In a small servo, gears turn on two fixed steel pins. The pins' lower ends are held firmly in a deck; this part holds an upper end in the glass-filled nylon cover.

- Pin: 2 mm, tolerance m6, hardened, with a 0.2 mm end chamfer. It reaches 1.7 mm into the part.
- The cover goes on last, over both pins at once, and may sit slightly out of line. It must not bind them.
- Sideways load at stall: up to 160 N. The pin does not turn.
- The steel gear below may rub on the lower face, in grease.
- The cover offers a blind seat 1.9 mm deep, in a boss at most 5.1 mm across.
- Needed: 40,000 a year, two in each servo.

The pin would load the nylon over a narrow strip, so the bush spreads the force. At 160 N the bore sees 160 / (2 × 1.4) = 57 MPa. The 3.4 mm outside passes on about 34 MPa over the 1.4 mm between its chamfers.

Brass turns quickly from rod and runs well against a greased steel gear. The bore is reamed to 2.03 mm, at least 0.02 mm over the pin, so the cover slips on even when it is a little out of line.

The part is 2 mm long and stands 0.1 mm out of its seat, so the gear rubs on brass and not on the nylon boss. An outside of 3.4 mm leaves the boss 0.85 mm of wall and lets the bush be pressed in without a flange or glue. Both outer edges have 0.3 mm chamfers, so either end can go in first. The bore's edges are broken by 0.1 mm.

The part in CadQuery (millimetres):

```python
"""Cover bush."""

import cadquery as cq

LEAD_IN = 0.3
EDGE_BREAK = 0.1
COVER_BUSH = (3.4, 2.03)
BUSH_H = 2
d, bore = COVER_BUSH

bush = (
    cq.Workplane("XY")
    .circle(d / 2)
    .circle(bore / 2)
    .extrude(BUSH_H)
    .edges("%CIRCLE")
    .edges(cq.selectors.RadiusNthSelector(-1))
    .chamfer(LEAD_IN)
    .edges("%CIRCLE")
    .edges(cq.selectors.RadiusNthSelector(0))
    .chamfer(EDGE_BREAK)
)

result = bush
```
